- Passes a thumb paddle's movement to an air valve, and opens or shuts that side's vent.
- Datum: heights along the plunger's axis, from the tool's centre line.
- Guide: aluminium bore, 5.50 mm, up to 20.8.
- The vent opens into the bore from 11.2 to 15.8; the motor's port lies below 7.8.
- Paddle: its underside is at 29.3 at rest. It rocks 12 degrees and moves the plunger 3 mm down, or lets it rise 3 mm.
- Spring: 5.3 mm outside, 4.5 inside, standing on a ledge at 1.0. It pushes the plunger up and needs about 10.8 mm of height at rest.
- Valve: a 2.1 mm blind hole, mouth at -0.8, floor at -6.0. Pushing on the floor opens it. The vent must shut first, and the valve should then open at least 2 mm.
- Air from the valve flows up through the space between spring and plunger.
- About 20 N in all, 16 N of it on the valve. Oily, damp air at 6.3 bar.
- 16,000 a year.

The timing sets the lengths. The body's lower edge rests at 11.8, so the vent is open; after about 0.75 mm of travel the edge has covered it. The pin below is 17 mm long and ends at -5.2, so it meets the valve's floor after 0.8 mm and opens it 2.2 mm. When the plunger rises 3 mm, 1.4 mm of the pin is still in its hole, and it can't lose its way.

The body is 5.46 mm across and seals by its 0.04 mm of clearance alone. The pin is only 2 mm thick, which leaves 12.8 mm² for air inside the spring; 16 N stresses it to 5 MPa. The top is a half ball, since the paddle tilts as it pushes.

Pin and body are turned as one piece from 16MnCr5 bar on a sliding-head lathe, which suits 16,000 a year. Cold-forming would have to press the pin down to 13% of the body's section, which takes several steps with annealing between, and tools that so few parts don't repay. Case-hardening protects the dome and the pin's end, and centreless grinding gives the body its fit.

The part in CadQuery (millimetres):

```python
"""Plunger. Its lower edge shuts the vent just before its pin opens the valve.

Z points up and starts at the body's lower edge, which rests 11.8 above the tool's centre line.
"""

import cadquery as cq

PIVOT_Y = 31
PLUNGER_BORE = 5.5
PADDLE_UNDER = -1.7
PLUNGER_Y = 11.8
PLUNGER_D = PLUNGER_BORE - 0.04
PUSH_PIN_D = 2
PUSH_PIN_L = 17
PLUNGER_L = PIVOT_Y + PADDLE_UNDER - PLUNGER_Y
PLUNGER = [
    (0, -PUSH_PIN_L),
    (PUSH_PIN_D / 2, -PUSH_PIN_L),
    (PUSH_PIN_D / 2, -1.5),
    (1.6, 0),
    (PLUNGER_D / 2 - 0.1, 0),
    (PLUNGER_D / 2, 0.15),
    (PLUNGER_D / 2, PLUNGER_L - PLUNGER_D / 2),
]

plunger = (
    cq.Workplane("XZ")
    .polyline(PLUNGER)
    .tangentArcPoint((0, PLUNGER_L), relative=False)
    .close()
    .revolve(360, (0, 0, 0), (0, 1, 0))
)

result = plunger
```
